- Front plate of a timer: frames its display window and guides its keys. 200 a year.
- Datum: the panel's flat face, from the timer's centre; x right, y up.
- Panel holes for location: 3.4 in diameter at (±68, −3), in 1.2 mm steel. The plate is glued on.
- Window: 56 x 24 x 3, also glued to the panel, at (−38, 18).
- Keys 11 x 11: (−57, −16.5), (−41, −16.5), (4, −5.5), (4, −21.5), (19.5, −21.5).
- Keys 19 x 11: (−17, −5.5), (−17, −21.5). Key 15 x 13: (53, −18).
- Key tops stand 5 above the panel and move 0.25. They must not bind.
- Finger pressure only; indoors.

Nine openings, two pegs and a stepped face would need a mould or much milling. For 200 a year I print it in resin, which gives crisp edges.

The plate is 153 x 75 mm and 4 mm thick. Inside a 3 mm border its face is sunk by 1 mm. The 3 mm window then lies flush with the sunk face, the border shields it, and the keys stand 2 mm above that face for the finger.

Each opening is 0.6 mm larger than its key on every side. That covers printing error and small shifts of the switches behind. The narrowest web between keys is still 3.3 mm.

Two pegs, 3 mm in diameter and 2 mm long, enter the panel's holes and set the plate square while the glue takes. The front edge is rounded by 1 mm.

The part in build123d (millimetres):

```python
"""Fascia."""

from build123d import *

FASCIA = (153, 75)
FASCIA_T = 4
LENS = (56, 24)
DISPLAY_AT = (-38, 18)
KEYS = {  # size, places
    "Grey key": ((11, 11), [(-57, -16.5), (-41, -16.5), (4, -5.5)]),  # pump, mode, set
    "White key": ((11, 11), [(4, -21.5)]),  # stop
    "Red key": ((11, 11), [(19.5, -21.5)]),  # start
    "Wide key": ((19, 11), [(-17, -5.5), (-17, -21.5)]),  # up, down
    "Bank key": ((15, 13), [(53, -18)]),  # one side or both
}
KEY_PLAY = 0.6
FASCIA_PEGS = [(-68, -3), (68, -3)]


def rod(d, z0, z1, mode=Mode.ADD):
    with Locations((0, 0, (z0 + z1) / 2)):
        Cylinder(d / 2, abs(z1 - z0), mode=mode)


CUT = Mode.SUBTRACT

with BuildPart() as fascia:
    with BuildSketch():
        RectangleRounded(*FASCIA, 4)
    extrude(amount=FASCIA_T)
    fillet(fascia.edges().group_by(Axis.Z)[-1], 1)
    with BuildSketch(Plane.XY.offset(FASCIA_T)):
        RectangleRounded(FASCIA[0] - 6, FASCIA[1] - 6, 2)
    extrude(amount=-1, mode=CUT)
    with BuildSketch():
        for (x, y), places in [*KEYS.values(), (LENS, [DISPLAY_AT])]:
            with Locations(*places):
                RectangleRounded(x + 2 * KEY_PLAY, y + 2 * KEY_PLAY, 1.5)
    extrude(amount=FASCIA_T, mode=CUT)
    with Locations(*FASCIA_PEGS):
        rod(3, -2, 0)

result = fascia.part
```
